Design the load-carrying core of a kettle's handle. Positions are behind the jug's axis and above the worktop.

Its upper end is clamped between a steel tongue above and a plastic seat below. There it runs straight, rising forward at 35 degrees. A 2.9 mm screw crosses it squarely at 79 mm back, 202.4 mm up, and the seat ends 8 mm further forward. Its lower end stands in a blind socket 6 mm deep, bored to suit. The socket's floor is about 84 mm back and 65 mm up, and its axis rises backward at 40 degrees.

Plastic grip shells, 25 mm deep and 27 mm wide, will close round the middle and need something to peg into, so that they can't turn or slide. The fingers need 30 mm between grip and jug, whose back is 76 mm from the axis at 130 mm up.

Worst load: a jug of 40 N, hanging from the grip. Part of it stays in view. 200,000 a year.

Both ends are given as straight lines, so a single bow between them makes the simplest handle. It is stainless 304 tube, 12 mm with a 1.5 mm wall, which can stay bare where it shows.

The bow's centreline radius is 74.5 mm. That puts the tube 123.5 mm back and leaves about 35 mm for the fingers. It is over six diameters, so the tube bends without much flattening. Straight ends of 19.5 and 16.5 mm fit the seat and the socket.

A 3.2 mm hole passes the screw. This is the weakest section for the load: if the top carried it all, 40 N x 79 mm on the 72 mm³ left gives 44 N/mm², against a yield of about 210. A 3 mm cross hole at the grip's middle takes its pegs. It runs sideways, close to the neutral axis, and costs almost no strength.

The tube is cut, bent, drilled in a jig and brushed.

CAD program (CadQuery, mm):

```python
"""Strut."""

import cadquery as cq
from math import cos, radians, sin

CLEAR = 3.2
BOW_X, BOW_Z, BOW_R, STRUT_D, TOP_SLOPE, FOOT_SLOPE = -49, 132.5, 74.5, 12, 35, 40
GRIP_ARC = 89.5
GRIP_GAP = 0.6
TOP_RUN = 19.5
FOOT_RUN = 16.5
STRUT_WALL = 1.5
STRUT_SCREW = 15.5
GRIP_PEG = 3


def rising(angle):
    return cq.Vector(cos(radians(angle)), 0, sin(radians(angle)))


BOW = cq.Vector(BOW_X, 0, BOW_Z)
BOW_TOP, BOW_FOOT = [BOW + rising(angle) * BOW_R for angle in (90 + TOP_SLOPE, 270 - FOOT_SLOPE)]
NECK_WAY, FOOT_WAY = rising(TOP_SLOPE), rising(180 - FOOT_SLOPE)
GRIP = BOW + rising(90 + TOP_SLOPE + GRIP_GAP + GRIP_ARC / 2) * BOW_R

top, foot = BOW_TOP + NECK_WAY * TOP_RUN, BOW_FOOT - FOOT_WAY * FOOT_RUN
path = (
    cq.Workplane("XZ")
    .moveTo(top.x, top.z)
    .lineTo(BOW_TOP.x, BOW_TOP.z)
    .threePointArc((BOW_X - BOW_R, BOW_Z), (BOW_FOOT.x, BOW_FOOT.z))
    .lineTo(foot.x, foot.z)
)
strut = (
    cq.Workplane(cq.Plane(top, (0, 1, 0), NECK_WAY))
    .circle(STRUT_D / 2)
    .circle(STRUT_D / 2 - STRUT_WALL)
    .sweep(path)
)
screw = (
    cq.Workplane(cq.Plane(BOW_TOP + NECK_WAY * STRUT_SCREW, NECK_WAY, rising(90 + TOP_SLOPE)))
    .circle(CLEAR / 2)
    .extrude(STRUT_D, both=True)
)
# takes the grip's pegs
peg = cq.Workplane("XZ", origin=GRIP.toTuple()).circle(GRIP_PEG / 2).extrude(STRUT_D, both=True)

result = strut.cut(screw).cut(peg)
```
